A polymer nut on a 12 mm lead screw drives a carriage. The nut lies in a pocket, and this piece keeps it there when the thrust pulls it outward. Everything is measured from the screw's axis and the carriage's face.

- The nut's square flange, 24 mm across and 6 mm thick, lies flush with the face.
- Four M3 threads in the face, at ±13 mm both ways.
- The face is 38 mm wide, and a lug rises from it 24 mm below the axis, with a radius of 6.5 mm at its root.
- The screw turns and must not touch.
- Thrust on the nut: 45 N at stall, in both directions.
- At the end of travel a 16 mm pulley hub on the screw comes within 9.8 mm of the face.
- Needed: 250 a year.

The flange is flush with the carriage, so a flat plate across it traps the nut. I take 4 mm aluminium 5052-H32, laser cut, with the screw holes drilled, then anodised.

The plate is 35 mm square: the holes lie at ±13 mm, which leaves 2.8 mm of metal to the edge, and it stays inside the 38 mm face. Its lower edge, 17.5 mm below the axis, ends just where the radius of the lug begins, so the plate lies flat but can't be any larger on that side. The centre hole is 14 mm, 1 mm clear of the screw all round, and still covers most of the nut's flange.

Bending at the hole, with 45 N in the middle of a 26 mm span: 293 N mm on a section of 21 x 4 mm, about 5 MPa. That is little for the sheet, so the collar hardly gives when the thrust reverses. With M3 cap heads of 3 mm the stack is 7 mm high, 2.8 mm less than the room before the pulley.

The model, in build123d:

```python
"""Nut collar."""

from build123d import *

DOWN = (0, 0, -1)
SIDES = (-1, 1)
CLEAR = {3: 3.4, 4: 4.5, 5: 5.5, 6: 6.6}
X_SCREW_D = 12
COLLAR_W, COLLAR_T, COLLAR_PITCH = 35, 4, 26
COLLAR_HOLES = [(i * COLLAR_PITCH / 2, j * COLLAR_PITCH / 2) for i in SIDES for j in SIDES]


def facing(point, way):
    """A place at the point whose z looks along way."""
    return Location(Plane(point, x_dir=(0, 1, 0) if way[0] else (1, 0, 0), z_dir=way))


def rod(d, z0, z1, mode=Mode.ADD):
    with Locations((0, 0, (z0 + z1) / 2)):
        Cylinder(d / 2, abs(z1 - z0), mode=mode)


def holes(points, way, d, depth, lead=0):
    """Holes into the face that looks along way, with a 90 degree lead-in or countersink."""
    with Locations(*[facing(p, way) for p in points]):
        rod(d, -depth, 0, Mode.SUBTRACT)
        if lead:
            Cone(d / 2, d / 2 + lead, lead, align=(Align.CENTER, Align.CENTER, Align.MAX), mode=Mode.SUBTRACT)


with BuildPart() as collar:
    with BuildSketch():
        RectangleRounded(COLLAR_W, COLLAR_W, 3)
        Circle(X_SCREW_D / 2 + 1, mode=Mode.SUBTRACT)
    extrude(amount=COLLAR_T)
    holes([(x, y, 0) for x, y in COLLAR_HOLES], DOWN, CLEAR[3], COLLAR_T)

result = collar.part
```
